Our motor brake needs its rotating disc. With power off, springs push a steel armature onto the disc with 262 N and press it against a fixed steel plate. It must hold 2.5 Nm, dry.

The disc rides on a square steel hub, 22 mm across flats with 3 mm corner radii, and has to slide along it to come free when the brake opens. It turns at 3,000 rpm.

From the fixed plate to the magnet's face is 8.0 mm. The armature takes 4.8 mm of that, and a gap of 0.2 mm must remain in front of the magnet when the disc is new. The fixed plate has a 36 mm bore, the armature a 19 mm one. Three posts, 5.4 mm thick, stand on a 52 mm circle round the disc. 400 a year.

The stack leaves 8.0 − 4.8 − 0.2 = 3.0 mm for the disc. It is milled from phenolic laminate and faced on both sides, because its thickness sets the air gap.

Torque grows with radius, so the disc is as large as the posts allow: 46 mm, with 0.3 mm to spare. On one side the fixed plate's bore keeps contact outside 36 mm. On the armature's side I sink the middle by 0.3 mm out to the same 36 mm. Otherwise that face would also rub near the hub, at a smaller radius.

Both faces then rub at a mean radius of 20.5 mm. At a friction of 0.35 they hold 2 × 262 × 0.35 × 0.0205 = 3.8 Nm. The rated 2.5 Nm needs 0.23, and the laminate's friction has to be tested.

The square hole is 22.1 mm, 0.1 mm over the hub, so the disc slides freely.

The part in CadQuery (millimetres):

```python
"""Friction disc."""

import cadquery as cq

DISC_T = 3
DISC_D, COUNTER_BORE, DRIVE_SQUARE, DRIVE_R, DRIVE_PLAY = 46, 36, 22, 3, 0.1
DISC_RELIEF = 0.3               # the disc rubs on its rim alone


def drive_square(play=0):
    return (
        cq.Sketch()
        .rect(DRIVE_SQUARE + play, DRIVE_SQUARE + play, angle=45)
        .vertices()
        .fillet(DRIVE_R)
        .reset()
    )


disc = (
    cq.Workplane("XY")
    .circle(DISC_D / 2)
    .extrude(DISC_T)
    .faces(">Z")
    .workplane()
    .placeSketch(drive_square(DRIVE_PLAY))
    .cutThruAll()
    .faces(">Z")
    .workplane()
    .circle(COUNTER_BORE / 2)
    .cutBlind(-DISC_RELIEF)
)

result = disc
```
